- Ties a thin plastic bumper to the chassis of a 120 kg robot, one near each end. 40 a year.
- Datum (mm): y rearward, z above the floor, in the bracket's upright plane.
- The bumper's inside is an arc of radius 177.1, centred at y −191.0, z 169.5. No fastener may show on its face. The bumper's upper edge is at z 250.
- The chassis top is at z 120, with its front edge at y −322.
- A block on the chassis, y −254 to −204 and up to z 150, lies against the inner face. It has M6 threads at y −238 and −220, z 135, for M6 × 20 screws.
- A skirt's 6 mm web lies on the outer face, held by an M5 × 16 screw at y −254, z 135.
- Worst steady push: 205 N rearward on one bracket, when the wheels drive the robot against an obstacle until they slip.

All the forces lie in one upright plane, so this is a flat gusset: 12 mm 6061-T6, laser-cut and jig-drilled.

The front edge follows the bumper's arc with 0.15 mm left for adhesive. From z 120 to 236 that edge is 118 mm long, which gives about 1,400 mm² of bond. A push presses the joint together.

The lower edge rests on the chassis. Behind the bumper the plate slopes down to a tail 30 mm high, level with the block. A 205 N push is worst at the bumper's upper edge, z 250, where it acts 115 mm above the screws and makes 23.6 Nm. With the screws 18 mm apart, each takes about 1,300 N from that, which M6 carries easily.

Twelve millimetres lets an M6 × 20 reach 8 mm into the block. It also gives the skirt's M5 screw 10 mm of thread in the gusset itself, so that screw needs no nut.

The part in build123d (millimetres):

```python
"""Bumper bracket. A gusset; x runs to the rear and y up."""

import math
from types import SimpleNamespace as Sizes
from build123d import *

PITCH = {2.5: 0.45, 3: 0.5, 4: 0.7, 5: 0.8, 6: 1.0, 8: 1.25}
CLEAR = {2.5: 2.9, 3: 3.4, 4: 4.5, 5: 5.5, 6: 6.6, 8: 9.0}
CHASSIS_TOP = 120
BUMPER_LINE = [(-352, 250), (-371, 172), (-343, 73)]
BUMPER_WALL = 3


def tan(degrees):
    return math.tan(math.radians(degrees))


def grid(xs, ys):
    return [(x, y) for x in xs for y in ys]


def facing(at, way):
    """The place at a point whose z looks the given way."""
    return Plane(origin=at, z_dir=way).location


def hole(at, along, d, depth, tap=0, sink=0, fine=0):
    """A drilled hole, from a point along a direction; tap: the depth of its thread; sink: its countersink's diameter; fine: its pitch, if that is not coarse."""
    return Sizes(at=Vector(at), along=Vector(along).normalized(), d=d, depth=depth, tap=tap, sink=sink, fine=fine)


def tapped_through(at, along, d, thick):
    return hole(at, along, d, thick, thick)


def drill(holes):
    """Cuts the holes; a thread stands at its major diameter, with the core drill's end below it."""
    cutters = []
    for h in holes:
        r = (h.d - PITCH[h.d]) / 2 if h.tap and h.tap < h.depth else h.d / 2
        steps = [(h.d / 2, h.tap), (r, h.tap)] if r < h.d / 2 else []
        mouth = [(0, -1), (h.sink / 2, -1), (h.sink / 2, 0), (h.d / 2, (h.sink - h.d) / 2)] if h.sink else [(0, 0), (h.d / 2, 0)]
        section = [*mouth, *steps, (r, h.depth), (0, h.depth + r * tan(31))]
        cutters.append(facing(h.at, h.along) * Solid.revolve(Face(Wire.make_polygon([(x, 0, z) for x, z in section])), 360, Axis.Z))
    for d in sorted({h.d for h in holes}):
        add([c for c, h in zip(cutters, holes) if h.d == d], mode=Mode.SUBTRACT)


BUMPER_SCREWS, CHEEK_SCREW, BUMPER_BRACKET_THICK = grid((-238, -220), [135]), (-254, 135), 12
BUMPER_BLOCK_TOP = 150
BUMPER_ARC, GLUE_LINE = Edge.make_three_point_arc(*[(0, y, z) for y, z in BUMPER_LINE]), 0.15


def bumper_bracket_holes():
    return [tapped_through((*CHEEK_SCREW, BUMPER_BRACKET_THICK), (0, 0, -1), 5, BUMPER_BRACKET_THICK), *(hole((y, z, BUMPER_BRACKET_THICK), (0, 0, -1), CLEAR[6], BUMPER_BRACKET_THICK + 1) for y, z in BUMPER_SCREWS)]


with BuildPart() as bracket:
    with BuildSketch():
        Polygon((-380, CHASSIS_TOP), (-210, CHASSIS_TOP), (-210, BUMPER_BLOCK_TOP), (-280, BUMPER_BLOCK_TOP), (-340, 236), (-380, 236), align=None)
        with Locations((BUMPER_ARC.arc_center.Y, BUMPER_ARC.arc_center.Z)):
            Circle(BUMPER_ARC.radius - BUMPER_WALL - GLUE_LINE, mode=Mode.INTERSECT)
    extrude(amount=BUMPER_BRACKET_THICK)
    drill(bumper_bracket_holes())

result = bracket.part
```
